Hinge pin wanted for a steering handle that must stay at whatever angle it is left.

Going outward from the hinge's middle, the same on both sides: bushes with a 16 mm bore from 35 to 47 mm, a friction washer round their ends from 44 to 51 mm, then the handle's steel fork side from 51 to 57 mm, with a reamed 16 mm hole. On the left fork side lies a disc spring with a 10.2 mm bore, 1.6 mm high when loaded. The pin has to pull both fork sides together through that spring with 3 kN, and keep doing so as the washers wear. The fork turns through 82 degrees.

The friction is set on site with two ordinary spanners. Dry indoor use, 1,000 a year.

The pin is both hinge and clamp bolt. Its shank is 15.95 mm across, to run in the 16 mm bushes and carry both fork sides. Beyond it an M10 thread passes through the disc spring and takes a locking nut. At 3 kN the thread's stress area, 58 mm2, sees 52 MPa.

The length of the shank matters most. It ends at 55 mm, 2 mm inside the fork's outer face. If it came out flush or longer, the nut could clamp the spring onto the shoulder and the washers would lose their grip as they wear. The thread runs out to 73 mm, which leaves room for spring and nut.

I turn it from 19 mm hexagon bar in C45 and leave 6 mm of the hexagon as the head. A spanner can then hold it, and nothing has to be welded on or milled. The head bears on about 110 mm2 round the hole, or 27 MPa. Zinc plating keeps the thread free.

The model, in FreeCAD:

```python
"""Tiller pin. Its nut draws the fork's sides onto the two friction washers; the shank ends short, so that the nut never seats on it."""

import math

import FreeCAD as App
import Part
from FreeCAD import Vector

LEAD = 0.5  # lead-in chamfer
HEX_BAR = 19  # across flats: studs and pins are turned from it, so that a spanner holds them
HINGE_D = 16
HINGE_HEAD = 6
HINGE_STUB = 16
FOOT_HALF = 57  # from the hinge's middle to the fork's outer face


def turned(profile):
    """Revolves a closed profile of (diameter, z) about the z axis."""
    points = [Vector(d / 2, 0, z) for d, z in profile]
    face = Part.Face(Part.makePolygon(points + points[:1]))
    return face.revolve(Vector(0, 0, 0), Vector(0, 0, 1), 360)


def shaft_end(d, z, lead=LEAD):
    """Profile points of a chamfered shaft end."""
    return [(d, z - lead), (d - 2 * lead, z), (0, z)]


def hexagon(across, z0, z1):
    r = across / 2 / math.cos(math.pi / 6)
    points = [Vector(r * math.cos(i * math.pi / 3), r * math.sin(i * math.pi / 3), z0) for i in range(6)]
    return Part.Face(Part.makePolygon(points + points[:1])).extrude(Vector(0, 0, z1 - z0))


shaft, shoulder = HINGE_D - 0.05, FOOT_HALF - 2
pin = turned([(0, -FOOT_HALF), (shaft, -FOOT_HALF), *shaft_end(shaft, shoulder)[:2], (10, shoulder), *shaft_end(10, FOOT_HALF + HINGE_STUB, lead=1)])
pin = pin.fuse(hexagon(HEX_BAR, -FOOT_HALF - HINGE_HEAD, -FOOT_HALF)).removeSplitter()

result = pin
Part.show(result)
```
